We need one wire lug for nine places in a 240 V motor starter unit, 27,000 a year. It clamps an AWG10 wire, or a blade terminal 4 mm wide and 1.2 thick on its end, onto a flat copper tongue. The current is 27 A.

The tongue is 9.5 mm wide, 1.5 thick and 11 long. The lug has to stay on it when no wire is in. A slotted M8 × 1 set screw, 10 mm long, presses the wire down from above, tightened by hand.

At the tightest place the lugs stand side by side at 24 mm pitch, and bare metal of neighbouring phases must keep 9.5 mm of air. There, too, a flat control tab lies 4.1 mm below the tongue's underside, and a push-on connector has to go onto it.

The screw pushes wire and tongue down and the roof up, so the lug is a closed box that holds this force within itself. I saw it from rectangular bar of brass C360, which conducts and cuts freely. The window is drilled, milled and broached.

The box is 12.5 mm wide, which leaves 24 - 12.5 = 11.5 mm of air to the next phase. It is 11 mm long, like the tongue.

The window has two widths. The lower slot is 9.41 mm, so the 9.5 mm tongue is a press fit and the lug stays on without a wire. Above it the wire's room is 8.2 mm wide and 4.5 high. Its shoulders keep the tongue down.

The roof is 4 mm thick and gives the M8 × 1 screw four threads. The floor under the tongue is only 1.5 mm, which leaves 2.6 mm above the control tab for its connector. The top has a small dimple near each corner.

The part in CadQuery (millimetres):

```python
"""Lug. A box lug, pressed onto a strap's tongue; the origin is under the tongue."""

from math import radians, tan
import cadquery as cq

STAMPED_PRESS = 0.09
BAR = 1.5  # thickness of all copper straps
LUG_W, LUG_L, LUG_H, TONGUE = 12.5, 11, 11.5, 9.5
LUG_MOUTH, LUG_ROOF, LUG_R, LUG_THREAD = 8.2, 6, 0.8, 8
LUG_DIMPLES, LUG_DIMPLE = [(x, y) for x in (-4.4, 4.4) for y in (-4.1, 4.1)], (1.2, 0.3)
STANDING = (True, True, False)

top = LUG_H - BAR

tongue = cq.Workplane("XY").box(TONGUE - STAMPED_PRESS, 2 * LUG_L, BAR, centered=STANDING)
mouth = (
    cq.Workplane("XY", origin=(0, 0, BAR))
    .box(LUG_MOUTH, 2 * LUG_L, LUG_ROOF - BAR, centered=STANDING)
)
dimple = cq.Solid.makeCone(
    LUG_DIMPLE[0] / 2,
    LUG_DIMPLE[0] / 2 - LUG_DIMPLE[1] * tan(radians(59)),
    LUG_DIMPLE[1],
    dir=cq.Vector(0, 0, -1),
)

result = (
    cq.Workplane("XY", origin=(0, 0, -BAR))
    .box(LUG_W, LUG_L, LUG_H, centered=STANDING)
    .edges("|Y")
    .fillet(LUG_R)
    .cut(tongue)
    .cut(mouth)
    .copyWorkplane(cq.Workplane("XY", origin=(0, 0, top)))
    .hole(LUG_THREAD, top - LUG_ROOF)
    .pushPoints(LUG_DIMPLES)
    .cutEach(lambda loc: dimple.moved(loc))
)
```
